- Upright on the hinged side of a cabinet's front door, 1926 mm high.
- Datum: pivot axis, lower end. A leaf with a pivot bush sits inside each end.
- The cabinet's side lies 16 mm outboard. Open at 90° beside a wall, the stile must stay within it.
- At 130° the inside of the outer wall, 11.8 mm outboard, meets a stop.
- Door rails and sheet join it 63 mm inboard, from 2 to 24 mm behind the axis.
- The roof's front above slopes back at 10° outboard and 38° inboard from a line 40 mm inboard and 17.5 mm ahead, rounded to about 25 mm; the door continues it.
- Behind: posts at 50 mm; screw heads, 12 mm across, 36 mm inboard, reaching forward to 45.3 mm.
- An earth strap needs an M6 stud with a 12 mm foot, 307 mm up, facing inboard.
- Load: door of about 12 kg, 17 N sideways at each pivot.
- Indoors; 1,000 a year.

The pivots lie inside the door's corner, so the stile has to wrap round them. I fold it from one 1.2 mm sheet of DC01 into a deep section 76 mm wide, which keeps a tall door straight at little weight. Laser cutting and folding suit 1,000 a year; the coat follows once the door is welded.

The front repeats the roof's two slopes. Its crest has an inside radius of 24 mm, which brings the foremost point to 15.9 mm ahead of the axis. At 90° that point faces the wall, just inside the 16 mm allowed; a sharp crest would stand out at 17.5.

The inner wall ends 24 mm behind the axis, level with the rails and the sheet's flanges that are welded to it. At the back, a return 33 mm wide stops 10 mm short of the screw heads.

A 17 mm lip on that return gives the earth stud's foot a flat seat, and turns the cut edge away from the strap.

CAD program (OpenSCAD, mm):

```openscad
// Hinge stile. x runs inboard, y to the back and z up from the lower end;
// the pivot axis stands at x = -13, y = 12.7.

$fn = 96;

SKIN_T = 1.2;
SKIN_R = 3;  // inside radius of the folds, save the crest and the front's outer corner
DOOR_Z0 = 93;
DOOR_Z1 = 2019;
DOOR_HALF = 289;
DOOR_BACK = -390;
DOOR_H = DOOR_Z1 - DOOR_Z0;
STILE_IN = 213;
CORNER_R = 5;
CREST_X = 236;
CREST_Y = -452.5;
CREST_R = 24;
FACE_ANGLE = 10;  // a stile's front falls away to both sides of its crest
FLANK_ANGLE = 38;
FLANK_Y = CREST_Y + (CREST_X - STILE_IN) * tan(FLANK_ANGLE);
STILE_RETURN = 256;
STILE_WALL = -411;
STILE_LIP = 17;
HANDLE_X = 263;

// The sloping front of a stile.
function face_y(x) = CREST_Y + (x - CREST_X) * tan(FACE_ANGLE);

HANDLE_Y = face_y(HANDLE_X);

function unit(v) = v / norm(v);
function left(a, b) = unit([a.y - b.y, b.x - a.x]);

// Points of the arc that rounds corner p between its neighbours a and b.
function arc(a, p, b, r) =
    let (u = unit(a - p), v = unit(b - p),
         half = acos(u * v) / 2,
         centre = p + unit(u + v) * r / sin(half),
         start = p + u * r / tan(half) - centre,
         from = atan2(start.y, start.x),
         turn = (180 - 2 * half) * sign(cross(p - a, b - p)),
         n = max(2, ceil($fn * abs(turn) / 360)))
    [for (i = [0:n]) centre + r * [cos(from + turn * i / n), sin(from + turn * i / n)]];

// A line with its inner corners rounded; radii[k] belongs to point k.
function rounded(line, radii) =
    let (last = len(line) - 1)
    [
        line[0],
        for (k = [1:last - 1]) each arc(line[k - 1], line[k], line[k + 1], radii[k]),
        line[last]
    ];

// Section of bent sheet. The metal lies left of the line, which turns left at every corner;
// radii are the inside radii of the corners.
module strip(line, t, radii) {
    last = len(line) - 1;
    back = [
        for (k = [0:last])
            let (a = left(line[max(k - 1, 0)], line[max(k, 1)]),
                 b = left(line[min(k, last - 1)], line[min(k + 1, last)]))
            line[k] + (a + b) * t / (1 + a * b)
    ];
    outer = rounded(line, [for (r = radii) r + t]);
    inner = rounded(back, radii);
    polygon([
        each outer,
        for (i = [len(inner) - 1:-1:0]) inner[i]
    ]);
}

module stile(lip) {
    line = [
        [STILE_IN, STILE_WALL], [STILE_IN, FLANK_Y], [CREST_X, CREST_Y],
        [DOOR_HALF, face_y(DOOR_HALF)], [DOOR_HALF, DOOR_BACK], [STILE_RETURN, DOOR_BACK],
        lip
    ];
    linear_extrude(DOOR_H)
        translate([-HANDLE_X, -HANDLE_Y])
            strip(line, SKIN_T, [0, SKIN_R, CREST_R, CORNER_R, SKIN_R, SKIN_R, 0]);
}

mirror([1, 0, 0])
    stile([STILE_RETURN, DOOR_BACK - STILE_LIP]);
```
